A transformer's core stands in its tank on three identical feet, one under each limb. Heights are from the tank floor, and distances are from the core's centre plane, front and rear.

- The lower clamps hold each foot with M12 bolts at ±128 mm, which come down from above and enter it by 12 mm. Spacers and a board between foot and core are cut to suit.
- Under the two outer limbs, 20 mm posts stand on the floor at ±175 mm, with weld beads round their base; allow 5 mm for these. They place the core as it is lowered.
- On the way down the feet pass between tank stiffeners 432 mm apart.

While the core hangs from the cover, its 355 kg rests on the three feet, between their bolts. The yoke's flat underside is 108 mm deep. Everything is under oil at up to 100 °C. At 600 transformers a year we need 1,800.

Each foot is a beam while the core hangs and a flat base once it stands. A length of S235 flat bar, 60 × 16 mm, does both with only sawing, drilling and tapping.

Hanging, a foot carries 355 × 9.81/3 = 1,160 N over the middle 108 mm. The moment is 580 × (128 - 27) = 58,600 N mm, and 58,600/(60 × 16²/6) = 23 MPa. The thickness comes from the bolts: 12 mm of thread, and 4 mm left so that their ends stay off the floor.

The holes for the posts are 25 mm, which leaves 2.5 mm all round for lowering the core blind. Underneath they open to 35 mm at 45°, so the foot lies flat over the weld beads.

At 400 mm long, the bar has 12.5 mm of steel beyond each post hole and passes the stiffeners with 16 mm at each end. The middle foot has the same holes, unused, so there is one part to make.

CAD program (OpenSCAD, mm):

```openscad
// Core foot. Tapped M12 under the clamps; its end holes drop over the tank's locators and their weld beads.

$fn = 96;

FLANGE_ROW = 128;
FOOT_L = 400;
FOOT_W = 60;
FOOT_T = 16;
FOOT_THREAD = 12;
LOCATOR_Y = 175;
LOCATOR_HOLE = 25;
LOCATOR_MOUTH = 35;
eps = 0.01;

module through_hole(d) {
    translate([0, 0, -eps])
        cylinder(d = d, h = FOOT_T + 2 * eps);
}

// 90 degree countersink, its mouth on the underside
module locator_hole() {
    sink = (LOCATOR_MOUTH - LOCATOR_HOLE) / 2;
    through_hole(LOCATOR_HOLE);
    translate([0, 0, -eps])
        cylinder(r1 = LOCATOR_MOUTH / 2 + eps, r2 = LOCATOR_HOLE / 2, h = sink + eps);
}

difference() {
    translate([-FOOT_W / 2, -FOOT_L / 2, 0])
        cube([FOOT_W, FOOT_L, FOOT_T]);
    for (side = [-1, 1]) {
        translate([0, side * FLANGE_ROW, 0])
            through_hole(FOOT_THREAD);
        translate([0, side * LOCATOR_Y, 0])
            locator_hole();
    }
}
```
